Cables 22 mm across in a bundle run through a robot joint. This tube keeps them off a shaft that spins round it at 1,700 rpm; the tube itself turns at 14 rpm with the output plate. Distances are from the output face.

- Output plate: recess 49 mm across, 2 mm deep, then a 32 mm bore to 5.7 mm. Six M2.5 threads, right through the plate, on a 40 mm circle, from 78.75°. The tube must end flush.
- Grease behind the plate must not pass this joint; a 29 × 1.5 mm O-ring is available.
- A wear sleeve for a 30 mm seat, 8 mm long, sits from 13.5 to 21.5 mm under the shaft's seal. It goes on from the rear.
- Rear support: a steel ring, bore 28 mm, 6 mm long, ending at 145.2 mm, inside a ball bearing.
- Narrowest openings round it: 33 mm at 12 to 16 mm, then 34 mm.
- 300 per year.

The openings round the tube and the bundle inside it leave 5.5 mm of radius for wall and air. A 26 mm bore gives the cables 2 mm all round. The body is 29.5 mm across, so its wall is 1.75 mm and the shaft stays 2.25 mm away.

The load is only seal drag and cable weight, so 6061-T6 serves. A thin tube this long chatters in the lathe; it is bored while the bar is still thick, then turned down against the tailstock.

Diameters fall toward the rear so that everything slides on from that end. A 31 mm neck stops the wear sleeve at 13.5 mm, and the body behind its seat is smaller, so the sleeve is pressed only over its last 8 mm. The end is 0.04 mm under the steel ring's bore, for retaining compound.

The 2 mm flange has six countersunk holes to finish flush. The O-ring groove is cut in the 32 mm pilot. The six threads open into the grease outside that ring, so their screws are set with medium threadlocker, which seals them.

The part in CadQuery (millimetres):

```python
"""Centre tube."""

import cadquery as cq

EDGE = 0.5  # chamfers and lead-ins
BREAK = 0.3  # seams and hole mouths
ROOT = 0.4  # radius in turned corners
FINE_ROOT = 0.2  # radius at a bearing's or a wear sleeve's shoulder, no more than the ring's own
FIT = 0.04  # play of a small pilot, H7/g7
SLIP = 0.1  # play of what only needs to go in
BOND = 0.04
CLEAR = {1.6: 1.8, 2: 2.2, 2.5: 2.9, 3: 3.4, 4: 4.5, 5: 5.5, 6: 6.6}
OUTPUT_HOLES = 16
OUTPUT_START = 180 / OUTPUT_HOLES
BORE_D = 26
RING_FRONT, RING_L, HAT_FLANGE_T = 18, 29, 4
GEAR_L = RING_FRONT + RING_L + HAT_FLANGE_T
PLATE_T, TUBE_FLANGE_T = 5.7, 2
TUBE_FLANGE_D, TUBE_MOUTH = 49, 0.8
TUBE_SCREWS = 6
TUBE_PCD = 40
TUBE_SINK_D = 5.5
TUBE_PILOT_D, TUBE_PILOT_L, TUBE_END_D, SLEEVE_L = 32, 6.5, 28, 6
TUBE_NECK_D, TUBE_NECK_L, TUBE_BODY_D = 31, 13.5, 29.5  # the wear sleeve slides over the body, and stops on the neck
TUBE_GROOVE_D = 29.7
TUBE_GROOVE_FRONT = 3
TUBE_GROOVE_W = 2
TUBE_D = 30  # 6706
TUBE_WEAR_L = 8
HOUSING_L = 36
SHELL_L = 36.5
COVER_L = 18.5
COVER_T = 2.5
GEAR_AT = PLATE_T
HOUSING_AT = GEAR_AT + GEAR_L
SHELL_AT = HOUSING_AT + HOUSING_L
COVER_AT = SHELL_AT + SHELL_L
BODY_L = COVER_AT + COVER_L
TUBE_L = BODY_L - COVER_T
TUBE_OUTSIDE = [
    (TUBE_FLANGE_D - 2 * SLIP, 0, BREAK), (TUBE_FLANGE_D - 2 * SLIP, TUBE_FLANGE_T, EDGE),
    (TUBE_PILOT_D - FIT, TUBE_FLANGE_T, -ROOT), (TUBE_PILOT_D - FIT, TUBE_PILOT_L, FINE_ROOT), (TUBE_NECK_D, TUBE_PILOT_L, -FINE_ROOT),
    (TUBE_NECK_D, TUBE_NECK_L, 0), (TUBE_D, TUBE_NECK_L, -FINE_ROOT), (TUBE_D, TUBE_NECK_L + TUBE_WEAR_L, 0), (TUBE_BODY_D, TUBE_NECK_L + TUBE_WEAR_L + 1, 0),
    (TUBE_BODY_D, TUBE_L - SLEEVE_L, BREAK), (TUBE_END_D - BOND, TUBE_L - SLEEVE_L, -FINE_ROOT), (TUBE_END_D - BOND, TUBE_L, BREAK)]
TUBE_INSIDE = [(BORE_D, 0, TUBE_MOUTH), (BORE_D, TUBE_L, BREAK)]


def half_section(outside, inside=()):
    """The sketch that a round piece is revolved from."""
    corners = [*outside, *reversed(inside)]
    outline = cq.Wire.makePolygon([cq.Vector(d / 2, z, 0) for d, z, _ in corners], close=True)
    section = cq.Sketch().face(outline)
    for d, z, edge in corners:
        corner = cq.selectors.NearestToPointSelector((d / 2, z, 0))
        if edge > 0:
            section = section.reset().vertices(corner).chamfer(edge)
        elif edge < 0:
            section = section.reset().vertices(corner).fillet(-edge)
    return section.reset()


tube = (
    cq.Workplane("XZ")
    .placeSketch(half_section(TUBE_OUTSIDE, TUBE_INSIDE))
    .revolve(360, (0, 0, 0), (0, 1, 0))
)

groove = (
    cq.Workplane("XY", origin=(0, 0, TUBE_GROOVE_FRONT))
    .circle(TUBE_PILOT_D / 2)
    .circle(TUBE_GROOVE_D / 2)
    .extrude(TUBE_GROOVE_W)
)
tube = tube.cut(groove)

# the front face looks along -z, so its angles run the other way round
front = cq.Workplane(cq.Plane(origin=(0, 0, 0), xDir=(1, 0, 0), normal=(0, 0, -1)))
tube = (
    tube.copyWorkplane(front)
    .polarArray(TUBE_PCD / 2, OUTPUT_START - 90, 360, TUBE_SCREWS)
    .cskHole(CLEAR[2.5], TUBE_SINK_D, 90, depth=TUBE_FLANGE_T)
)

result = tube
```
